This cover closes the underside of a drone's motor pod and helps to hold the pod on its 17 mm arm tube. With the origin where the motor's axis meets the tube's, the pod's flat underside lies at that height: a cup of 23.6 mm radius, a nose 25 mm wide that reaches x = 30 mm and a neck 21 mm wide that ends at x = -53 mm, with bosses for 2.2 mm tapping screws at (-48.5, ±11.5), (-28, ±11.5) and (26, 0). The tube ends at x = -24 mm; motor screw heads hang 1.2 mm below the origin within 18 mm of the motor's axis, and the motor draws its cooling air from below. Thrust pulls the cover against the tube's end with 23 N, nothing may reach more than 12 mm below the tube's axis because the arm folds against the body, and 480 are needed a year.

The shape is a thin shell with fins and slots, lightly loaded, so sintered PA12 serves without a mould. Under the motor the floor is 1.5 mm thick and lies 2.5 mm below the joint, clear of the screw heads. Fins 1.4 mm thick at 3.2 mm pitch stiffen it. Between them, four slots of 1.6 × 18 mm let in cooling air and let water out.

Along the neck the cover is a half shell round the tube, with ribs out to 10.85 mm, inside the 12 mm limit. Here its edge stands 0.3 mm back from the pod, so the four neck screws close on the tube before the halves touch. The inner pair sits 4 mm from the tube's end, where the 23 N acts. The nose screw has 2 mm of nylon under its head, the neck screws 1.7 mm.

The part in CadQuery (millimetres):

```python
"""Pod cover."""

import math
import cadquery as cq

ARM_L = 245
TUBE_D = 17
TUBE_FROM = 13
TUBE_L = 208
POD_R = 23.6
POD_TOP = 9
POD_FLARE = 20
POD_WELL = 44
POD_GROOVE = 0.6
NOSE_R, NOSE_W, NOSE_TOP, NOSE_EDGE, NOSE_LOW = 30, 25, 10, 4.8, -4.4
NECK_END = -53
NECK_HALF = 10.5
COLLAR_UP = 0.7
TUBE_END = TUBE_FROM + TUBE_L - ARM_L
POD_SCREWS = [(x, s * 11.5) for x in (-48.5, -28) for s in (1, -1)] + [(26, 0)]
POD_BOSS_D = 5.2
POD_SCREW_Z = -2
POD_GAP = 0.3
POD_ROOM_R = 18
POD_WIRE_SLOT = 9
COVER_Z, COVER_TAPER, COVER_WALL, FIN_Z, FIN_T, FIN_PITCH = -4, 3.4, 1.5, -6.4, 1.4, 3.2
CLEAR = {1.6: 1.8, 1.7: 2, 2: 2.4, 2.2: 2.5, 2.5: 2.9, 3: 3.4}


def pod_outline(inset, z):
    """The pod from above: a round cup that flares into the neck."""
    r, half = POD_R - inset, NECK_HALF - inset
    end = -(POD_R + POD_FLARE / 2 + 1)
    # centre of the flare arcs, and where they touch the cup
    flare_y = NECK_HALF + POD_FLARE
    flare_x = -math.sqrt((POD_R + POD_FLARE) ** 2 - flare_y**2)
    k = r / (POD_R + POD_FLARE)
    x, y = k * flare_x, k * flare_y
    return (
        cq.Workplane("XY", origin=(0, 0, z))
        .moveTo(end, -half)
        .lineTo(flare_x, -half)
        .tangentArcPoint((x, -y), relative=False)
        .threePointArc((r, 0), (x, y))
        .tangentArcPoint((flare_x, half), relative=False)
        .lineTo(end, half)
        .close()
    )


def nose_block():
    block = cq.Workplane("XY").box(NOSE_R, NOSE_W, 4 * NOSE_TOP, centered=(False, True, True)).translate((POD_R / 2, 0, 0))
    return (
        cq.Workplane("XZ")
        .polyline([(0, NOSE_LOW), (NOSE_R - 1, NOSE_LOW), (NOSE_R, NOSE_LOW + 1), (NOSE_R, NOSE_EDGE), (POD_R - 0.5, NOSE_TOP), (0, NOSE_TOP)])
        .close()
        .revolve(360, (0, 0, 0), (0, 1, 0))
        .intersect(block)
    )


cup = cq.Solid.makeLoft([pod_outline(POD_GROOVE, 0).val(), pod_outline(COVER_TAPER, COVER_Z).val()], True)
fins = (
    cq.Workplane("XY", origin=(0, 0, FIN_Z))
    .rarray(FIN_PITCH, 1, int(2 * POD_R / FIN_PITCH), 1)
    .rect(FIN_T, 2 * POD_R)
    .extrude(COVER_Z - FIN_Z)
    .intersect(pod_outline(COVER_TAPER + 0.2, FIN_Z).extrude(COVER_Z - FIN_Z))
)
neck = cq.Workplane("YZ", origin=(NECK_END, 0, 0)).circle(TUBE_D / 2 + COVER_WALL).extrude(TUBE_END - NECK_END + COVER_WALL)
for k in range(int((TUBE_END - NECK_END) / FIN_PITCH) + 1):
    neck = neck.union(cq.Workplane("YZ", origin=(NECK_END + k * FIN_PITCH, 0, 0)).circle(NECK_HALF + COLLAR_UP / 2).extrude(FIN_T))
bosses = cq.Workplane("XY").pushPoints(POD_SCREWS[:4]).circle(POD_BOSS_D / 2).extrude(POD_SCREW_Z)

cover = cq.Workplane(obj=cup).union(nose_block()).union(fins).union(neck).union(bosses)
cover = cover.cut(cq.Workplane("XY").box(3 * POD_WELL, 2 * POD_WELL, 2 * POD_TOP, centered=(True, True, False)))
cover = cover.cut(
    cq.Workplane("XY").box(POD_WELL, 2 * POD_WELL, 1, centered=(False, True, False)).translate((-POD_ROOM_R + 1 - POD_WELL, 0, -POD_GAP))
)  # lets the screws squeeze the tube
cover = cover.cut(cq.Workplane("XY").circle(POD_ROOM_R).extrude(COVER_Z + COVER_WALL))
cover = cover.cut(
    cq.Workplane("XY", origin=(FIN_PITCH, 0, 0)).rarray(2 * FIN_PITCH, 1, 4, 1).rect(FIN_PITCH - FIN_T - 0.2, POD_ROOM_R).extrude(FIN_Z)
)  # air inlets and drains
tube_end = cq.Workplane("YZ", origin=(TUBE_END, 0, 0))
cover = cover.cut(tube_end.circle(TUBE_D / 2).extrude(NECK_END))
cover = cover.cut(cq.Workplane("YZ", origin=(TUBE_END, 0, 0)).circle(-COVER_Z - COVER_WALL).extrude(POD_WIRE_SLOT))
cover = cover.cut(cq.Workplane("XY").pushPoints(POD_SCREWS).circle(CLEAR[2.2] / 2).extrude(2 * POD_SCREW_Z))
cover = cover.cut(cq.Workplane("XY", origin=(0, 0, POD_SCREW_Z)).pushPoints(POD_SCREWS).circle(2.2).extrude(-NECK_HALF))

result = cover
```
